Sizes are along the axle from the wheel's mid-plane.

- Job: closes one side of a unicycle's hub motor and carries the turning wheel on its bearing.
- Rim: hub face at 27 mm, bore 272 mm, outside 292 mm, twelve M4 threads on a 282 mm circle.
- Bearing: 100 mm outside, 80 mm bore, 10 mm wide, from 33 to 43 mm. The cover must stop it moving outward.
- Fixed windings: out to 28 mm, at radii of 101 to 123 mm.
- Magnet ring, glued into the rim's bore: out to 22.5 mm. The cover must stay clear of it.
- Fixed suspension foot: its face is at 48 mm, and the cover must turn clear of it.
- Load: 2 kN radially at the bearing.
- Rain, mud and grit outside.
- 3,000 a year, two per machine.

At 3,000 a year a die-cast cover in A380 pays, and the casting brings the dished shape with it. The wall is 3 mm, with radii of 15 mm outside and 12 mm inside where the dish meets its flat top.

The outside face lies at 45 mm, 3 mm clear of the foot. The inside stays more than 8.5 mm from the windings.

The wheel runs true only if the bearing is concentric with the rim. So the flange face, the 271.75 mm spigot and the bearing seat are turned in one holding. The seat is 0.03 mm under the bearing's size for a press fit, in a boss with a 5 mm wall. Over 100 mm the aluminium outgrows the steel ring by about 0.001 mm per degree, so the press is gone once the cover is some 30 °C warmer than at assembly. The outer ring is therefore also set with anaerobic retaining compound, which keeps it from creeping in a hot cover. A 2 mm lip with a 93 mm opening holds the outer ring from outside and leaves the axle free.

The flange is 4 mm thick, with twelve 4.5 mm holes drilled in a jig. The cover is painted and bedded in silicone against water.

The part in CadQuery (millimetres):

```python
"""Motor cover."""

import cadquery as cq

HUB_R, HUB_BORE, HUB_W = 146, 272, 54
SPOKES = 12
COVER_SCREW_R, COVER_FLANGE, COVER_TOP, COVER_WALL = 141, 4, 45, 3
COVER_LIP = 46.5
SPIGOT_H = 4
SPIGOT_PLAY = 0.25
BEARING_OD = 100
BEARING_W = 10
BEARING_Z = 33
BEARING_GRIP = 0.03


def outline(*corners):
    """A polygon in the sketch; a corner's third number is its radius."""
    points = [c[:2] for c in corners]
    sketch = cq.Sketch().polygon(points + points[:1])
    for x, y, *radius in corners:
        if radius:
            corner = cq.selectors.NearestToPointSelector((x, y, 0))
            sketch = sketch.reset().vertices(corner).fillet(radius[0])
    return sketch.reset()


def turned(*corners):
    """A solid of revolution about z, from its corners (r, z)."""
    return cq.Workplane("XZ").placeSketch(outline(*corners)).revolve(360, (0, 0, 0), (0, 1, 0))


def cover_casting():
    seat, lip, face = (BEARING_OD - BEARING_GRIP) / 2, BEARING_Z + BEARING_W, HUB_W / 2
    spigot, inside = (HUB_BORE - SPIGOT_PLAY) / 2, COVER_TOP - COVER_WALL
    return turned(
        (COVER_LIP + 0.1, COVER_TOP), (123, COVER_TOP, 15), (136, face + COVER_FLANGE, 1),
        (HUB_R, face + COVER_FLANGE), (HUB_R, face),
        (spigot, face), (spigot, face - SPIGOT_H), (132.5, face - SPIGOT_H),
        (132, 31, 2), (121.5, inside, 12), (55.5, inside, 2), (55, BEARING_Z),
        (seat, BEARING_Z), (seat, lip), (COVER_LIP, lip),
    )


cover = (
    cover_casting()
    .copyWorkplane(cq.Workplane("XY", origin=(0, 0, HUB_W / 2 + COVER_FLANGE)))
    .polarArray(COVER_SCREW_R, 180 / SPOKES, 360, SPOKES)
    .circle(4.5 / 2)
    .cutBlind(-COVER_FLANGE)
)

result = cover
```
